This is the lower face of a spray drone's frame. Datum: rotor centre and the part's underside, nose to -y, in mm; ± means mirrored.
- Six arm clamps on top: four M5 each, 50 × 20, centred (±176,0), (±156.5,142.2), (±160.3,-198.9), turned 0°, 66°, -64° from x; at most 99 N m each.
- Upper plate, 52 above: M4 posts at (±55,-258), (±45,-154), (±45,53), (±176,75), (±95,222); M4 webs at x ±148, y -129, -101, -73, -45.
- Leg sockets below: M4 at x ±178, y -206.3, -175.3, -16.8, 22.2.
- Circuit board: M3 at (±111,141), (±60,211); hands reach its plugs from below.
- Tank, 240 × 170 about (0,-47): 3 clearance.
- Canopy, 2 thick, leaning in 3°: M3 at (±211,-125), (±211,88), (±45,249), 17 up.
- Covers and clips below: M3 at (±149,-212), (±149,-152), (±191,-42).
- Leads: 20 hole at (0,-168); M16 glands at (-103,174), (-103,202).

The arms' moments reach this part as forces in its own plane. With the upper plate 53.9 mm away, centre to centre, 99 N m becomes 1.8 kN, or 460 N a screw. On a 5 mm screw in 1.9 mm sheet that is 48 MPa of bearing pressure, so 1.9 mm aluminium is enough.

I laser-cut the outline and the openings in one go. The canopy's six fixings become tabs, 16 mm wide, folded up from the same sheet, so no brackets are needed. They are bent 93° to lie against the leaning wall. Their inner radius is 2 mm, about one thickness, which is why I take 5052-H32 and not a harder alloy.

The tank's opening is 246 × 176 mm with 18 mm corners, which spread the stress. Behind it a window, 150 × 62 mm, lets a hand reach the board's plugs. The M3 fixings for canopy, covers and clips are 4.2 mm holes for clinch nuts, drilled in a jig, since the sheet is too thin for a good thread.

CAD program (CadQuery, mm):

```python
"""Bottom plate."""

import math
import cadquery as cq

MOTOR_CIRCLE = 1630
ARM_Z = 505
SPANS = {"Side": (421, 639), "Front": (333, 564), "Rear": (370, 617)}
FRONT_HEADING, REAR_HEADING = 64, 66
ARMS = [("Side", 0), ("Rear", REAR_HEADING), ("Rear", 180 - REAR_HEADING), ("Side", 180), ("Front", 180 + FRONT_HEADING), ("Front", -FRONT_HEADING)]
PLATE_T = 1.9
CLAMP_H = 52
CLAMP_SCREWS = [(x, y) for x in (-25, 25) for y in (-10, 10)]
FRAME_LOW = ARM_Z - CLAMP_H / 2
UNDERSIDE = FRAME_LOW - PLATE_T
PLATE_EDGE = [(60, -274, 30), (150, -252, 10), (204, -224, 8), (204, -185, 8), (188, -165, 8), (188, -55, 8), (206, -37, 5), (206, 37, 5), (188, 55, 8), (188, 120, 8), (204, 138, 8), (204, 163, 8), (130, 236, 10)]
POSTS = [(s * x, y) for x, y in ((55, -258), (45, -154), (45, 53), (176, 75), (95, 222)) for s in (-1, 1)]
WEB_X = 148
WEB_Y = -87
WEB_PITCH = 28
WELL_GAP = 3
WELL_CORNER = 18
TAB_W, TAB_TOP, TAB_R, TAB_SCREW_Z = 16, 503, 2, 494
SIDE_TABS, REAR_TABS = (-125, 88), (-45, 45)
TAB_L = TAB_TOP - FRAME_LOW - TAB_R
SKIN, FORM_DRAFT = 2, 3
HEM_Z = 476
CANOPY_X = 212
CANOPY_REAR = 250
CLINCH_D = 4.2
CHIN_HOLES = [(s * 149, y) for y in (-212, -152) for s in (-1, 1)]
WELL_X = 120
WELL_FRONT = -132
WELL_REAR = 38
LEG_X = 178
KNEE_Z = 105
LEG_ENDS = {"Front": (-1, 16, -296, -311, 259), "Rear": (1, 30, 212, 241, 250)}
HOSE_CLIP_HOLES = [(s * 191, -42) for s in (-1, 1)]  # for the rear pair; the front pair shares the chin cover's front screws
BOARD_Y = 176
BOARD_HOLES = [(s * x, y) for x, y in ((111, -35), (60, 35)) for s in (-1, 1)]
FLOOR_PORT = (0, -168)
PORT_D = 20
GLAND_D = 16
BATTERY_PADS = [(-103, -2), (-103, 26)]
LEAD_PORTS = [(x, BOARD_Y + y) for x, y in BATTERY_PADS]
SIDES = (-1, 1)


def sin(degrees):
    return math.sin(math.radians(degrees))


def cos(degrees):
    return math.cos(math.radians(degrees))


def tan(degrees):
    return math.tan(math.radians(degrees))


def outline(corners):
    """A closed outline; a corner's third number is its radius."""
    points = [c[:2] for c in corners]
    flat = cq.Sketch().polygon([*points, points[0]])
    for x, y, r in corners:
        flat = flat.reset().vertices(cq.selectors.NearestToPointSelector((x, y, 0))).fillet(r)
    return flat.reset()


def mirrored(half):
    """The corners of an outline that is symmetric about x = 0."""
    return [*half, *[(-c[0], *c[1:]) for c in reversed(half) if c[0]]]


def wall_screws():
    """Where the canopy's six screws bear, z outward"""
    out = (TAB_SCREW_Z - HEM_Z) * tan(FORM_DRAFT)
    sides = [cq.Plane(origin=(s * (CANOPY_X - out), y, TAB_SCREW_Z), normal=(s * cos(FORM_DRAFT), 0, sin(FORM_DRAFT))) for s in SIDES for y in SIDE_TABS]
    return sides + [cq.Plane(origin=(x, CANOPY_REAR - out, TAB_SCREW_Z), normal=(0, cos(FORM_DRAFT), sin(FORM_DRAFT))) for x in REAR_TABS]


def arm_place(k):
    return cq.Location((MOTOR_CIRCLE / 2 * cos(60 * k), MOTOR_CIRCLE / 2 * sin(60 * k), ARM_Z), (0, 0, 1), ARMS[k][1])


def clamp_places():
    """The middle of each arm's root clamp, in the arm's directions."""
    return [arm_place(k) * cq.Location((-SPANS[kind][1], 0, 0)) for k, (kind, _) in enumerate(ARMS)]


def at_clamps(spots):
    """Where these spots of every root clamp lie in the plates."""
    return [(place * cq.Location((x, y, 0))).toTuple()[0][:2] for place in clamp_places() for x, y in spots]


WEB_HOLES = [(n - 1.5) * WEB_PITCH for n in range(4)]
WEB_SCREWS = [(s * WEB_X, WEB_Y + y) for s in SIDES for y in WEB_HOLES]


def well_opening():
    """The tank's way through the plates."""
    return outline(mirrored([(WELL_X + WELL_GAP, WELL_FRONT - WELL_GAP, WELL_CORNER), (WELL_X + WELL_GAP, WELL_REAR + WELL_GAP, WELL_CORNER)]))


def tabs():
    """Each tab for the canopy: its frame (x outward), and how far out its bend begins."""
    def start(wall):
        return wall - (SKIN + TAB_R + PLATE_T + sin(FORM_DRAFT) * (FRAME_LOW + TAB_R - HEM_Z)) / cos(FORM_DRAFT)
    sides = [(cq.Location((0, y, 0), (0, 0, 1), 90 - 90 * s), start(CANOPY_X)) for s in SIDES for y in SIDE_TABS]
    return sides + [(cq.Location((x, 0, 0), (0, 0, 1), 90), start(CANOPY_REAR)) for x in REAR_TABS]


def leg_at(end, z, side=1):
    """Where a leg's axis lies at that height."""
    way, rake, knee, *_ = LEG_ENDS[end]
    return side * LEG_X, knee - way * (z - KNEE_Z) * tan(rake), z


def socket_place(end, side):
    """Under the bottom plate; the leg comes in from below and from the socket's own -y."""
    return cq.Location(leg_at(end, UNDERSIDE, side), (0, 0, 1), 90 + 90 * LEG_ENDS[end][0])


def socket_screws(end):
    return round(-9 - 28 * tan(LEG_ENDS[end][1])), 14


bend, outer = 90 + FORM_DRAFT, TAB_R + PLATE_T


def tab(start):
    """A tab bent up from the plate, with a flat root that laps into it."""
    def at(r, angle, along=0):
        return start + r * cos(angle) - along * sin(angle), outer + r * sin(angle) + along * cos(angle)
    end, middle = bend - 90, bend / 2 - 90
    return (
        cq.Workplane("XZ")
        .moveTo(start - 25, 0)
        .lineTo(start, 0)
        .threePointArc(at(outer, middle), at(outer, end))
        .lineTo(*at(outer, end, TAB_L))
        .lineTo(*at(TAB_R, end, TAB_L))
        .lineTo(*at(TAB_R, end))
        .threePointArc(at(TAB_R, middle), (start, PLATE_T))
        .lineTo(start - 25, PLATE_T)
        .close()
        .extrude(TAB_W / 2, both=True)
    )


sockets = [(socket_place(end, s) * cq.Location((0, y, 0))).toTuple()[0][:2] for s in SIDES for end in LEG_ENDS for y in socket_screws(end)]
window = outline(mirrored([(75, 64, 12), (75, 126, 12)]))  # a hand reaches the arms' plugs from below

plate = cq.Workplane("XY").placeSketch(outline(mirrored(PLATE_EDGE))).extrude(PLATE_T)
for opening in (well_opening(), window):
    plate = plate.cut(cq.Workplane("XY").placeSketch(opening).extrude(PLATE_T))

for place, start in tabs():
    plate = plate.union(cq.Workplane(obj=tab(start).val().moved(place)))

holes = [
    (5.3, at_clamps(CLAMP_SCREWS)),
    (4.5, POSTS + WEB_SCREWS + sockets),
    (3.4, [(x, BOARD_Y + y) for x, y in BOARD_HOLES]),
    (PORT_D, [FLOOR_PORT]),
    (GLAND_D + 0.3, LEAD_PORTS),
    (CLINCH_D, CHIN_HOLES + HOSE_CLIP_HOLES),
]
for d, spots in holes:
    plate = plate.cut(cq.Workplane("XY").pushPoints(spots).circle(d / 2).extrude(PLATE_T))

for screw in wall_screws():
    plate = plate.cut(cq.Workplane(screw).circle(CLINCH_D / 2).extrude(6, both=True).translate((0, 0, -UNDERSIDE)))

result = plate
```
